Please design the member that closes the front of a sprayer's deck frame and carries the electrics' box.

Datum: the machine's centre line, at mid-height of the deck's side tubes. Those are 30 mm square, and their inner faces lie 385 mm to each side. The member should be flush with them above and below.

The box hangs on the front face by two M8 bolts, 225 mm to each side, at mid-height. It must come off from the front with nobody reaching behind. The upright legs of a 25 mm tubular hoop are also welded against the front face, 305 mm to each side.

The box weighs about 10 kg, and bumps reach 5 g. The frame works outdoors in mud and spray. Quantity: 300 a year.

Square tube of 30 x 30 x 2 mm matches the deck's side tubes and gives box and hoop a flat face. It is sawn square to 770 mm, so both ends butt against the side tubes for welding.

Two cross holes of 14.1 mm, 225 mm each side of the middle, go through the front and rear walls. They take 14 mm threaded sleeves, welded in. The box's bolts then need no nut behind, and tightening them doesn't crush the tube.

At 5 g the box puts 250 N on each bolt, 160 mm from the tube's end. That is 40 Nm. The holes lie at mid-height, where vertical bending stress is lowest, so about 1,815 mm³ of section modulus remains and the stress is 22 MPa. The holes are drilled in a jig, because the box's own holes are fixed.

CAD program (build123d, mm):

```python
"""Front cross tube."""

from build123d import *

TUBE = (30, 30, 2)
HALF = TUBE[0] / 2
SLEEVE_D = 14
DECK_Y = 400
BOX_BOLT_YS = (-225, 225)
Y = Vector(0, 1, 0)
Z = Vector(0, 0, 1)
CUT = Mode.SUBTRACT


def tube_section(w, h, wall):
    with BuildSketch(Plane.YZ) as section:
        RectangleRounded(w, h, 1.5 * wall)
        RectangleRounded(w - 2 * wall, h - 2 * wall, 0.5 * wall, mode=CUT)
    return section.sketch


def holes(d, starts, way, depth):
    add([Solid.make_cylinder(d / 2, depth, Plane(start, z_dir=way)) for start in starts], mode=CUT)


section = TUBE
length = 2 * (DECK_Y - HALF)
across = BOX_BOLT_YS
upright = ()
hole = SLEEVE_D + 0.1

with BuildPart() as part:
    extrude(tube_section(*section), amount=length / 2, both=True)
    if across:
        holes(hole, [(x, -section[0], 0) for x in across], Y, 2 * section[0])
    if upright:
        holes(hole, [(x, 0, -section[1]) for x in upright], Z, 2 * section[1])

result = part.part
```
